- Carries the three battery contacts in the grip of a 12 V tool.
- Datum: middle contact, at its shoulder; z toward the battery, y along the row, x forward.
- Contacts: brass blades 1 mm thick at y −9, 0 and 9. Each is 6 mm wide above its shoulder, up to z 13, and 8 mm wide below, down to z −5. They may be pierced.
- Battery's end face: z 5. The blades must enter it by 8 mm.
- Pockets in the two housing halves, 12.3 mm along x and 3.3 mm along z, centred on x 0, z 1.5, hold whatever lies between 16 and 22.2 mm from the middle on each side.
- The plus lead, 3.0 mm over its insulation, is soldered to the blade at y −9. It must be held at (−9.3, 1.5), z −2.5, running 35° off the row, clear of the middle blade and a board's edge.
- 17 A; vibration and plugging forces.
- 50,000 a year.

Nothing but this block keeps the live blades apart, so it is a flame-retardant, glass-filled nylon. It is injection moulded round the three blades. The plastic also fills a hole in each one, which stops plugging forces from pushing it out.

The body is a bar of 12 x 44 x 3 mm. Its ends drop into the housing's pockets and are trapped when the halves close, so it needs no screws. Its top is 2 mm short of the battery.

An arm reaches back from the bar at 35° to hold the plus lead. It ends in a post that goes down to z −5.5, with a slot open at the bottom. The slot is 2.9 mm wide for the 3.0 mm lead, which is pressed in and gripped. It has a round floor, so the insulation is not cut, and a flared mouth. Gripping the lead there also takes the shaking off its soldered joint.

The model, in CadQuery:

```python
"""Contact block. A fork on its arm holds the plus lead clear of the board's edge, the middle blade and the battery."""

import cadquery as cq

BLOCK = (12, 44, 3)
BLADE_Y = (-9, 0, 9)
BLADE = (6, 1)
BLADE_EYE, BLADE_ANCHOR, BLADE_EYE_D = (0, -2.5), (0, BLOCK[2] / 2), 2
LEAD_D = 3
TRAP_W, TRAP_H = LEAD_D - 0.1, 3  # a slot that grips a lead, and how far it runs below the lead's middle
PLUS_TRAP, PLUS_TRAP_ANGLE, PLUS_TRAP_SIZE = (-9.3, 1.5, 0), 35, (6.4, 2.5)  # on the contact block
DRAFT = 1


def lead_slot():
    """A slot with a round floor and a lead-in, for a lead along y; it opens downward."""
    w = TRAP_W / 2
    half = [(w - 0.05, LEAD_D / 2), (w + 0.05, 1 - TRAP_H), (w + 1, -TRAP_H - 0.5)]
    return (
        cq.Workplane("XZ", origin=(0, 2, BLADE_EYE[1]))
        .polyline(half + [(-x, z) for x, z in half[::-1]])
        .close()
        .extrude(4)
        .edges("|Y").edges(">>Z[1]").fillet(1)
        .edges("|Y").edges(">Z").fillet(w - 0.2)
    )


def make_arm():
    """The arm, which reaches into the block, and the fork under its end."""
    w, t = PLUS_TRAP_SIZE
    fork = cq.Workplane("XY").rect(w, t).extrude(BLADE_EYE[1] - TRAP_H, taper=DRAFT)
    return (
        cq.Workplane("XY")
        .center(w / 4, 0)
        .rect(1.5 * w, t)
        .extrude(BLOCK[2], taper=DRAFT)
        .union(fork)
        .cut(lead_slot())
        .rotate((0, 0, 0), (0, 0, 1), PLUS_TRAP_ANGLE)
        .translate(PLUS_TRAP)
    )


result = cq.Workplane("XY").rect(*BLOCK[:2]).extrude(BLOCK[2], taper=DRAFT).union(make_arm())

# The block is moulded through the blades' anchor holes.
for y in BLADE_Y:
    blade = (
        cq.Workplane("XZ", origin=(0, y + BLADE[1] / 2, BLADE_ANCHOR[1]))
        .rect(BLADE[0], 2 * BLOCK[2])
        .circle(BLADE_EYE_D / 2)
        .extrude(BLADE[1])
    )
    result = result.cut(blade)
```
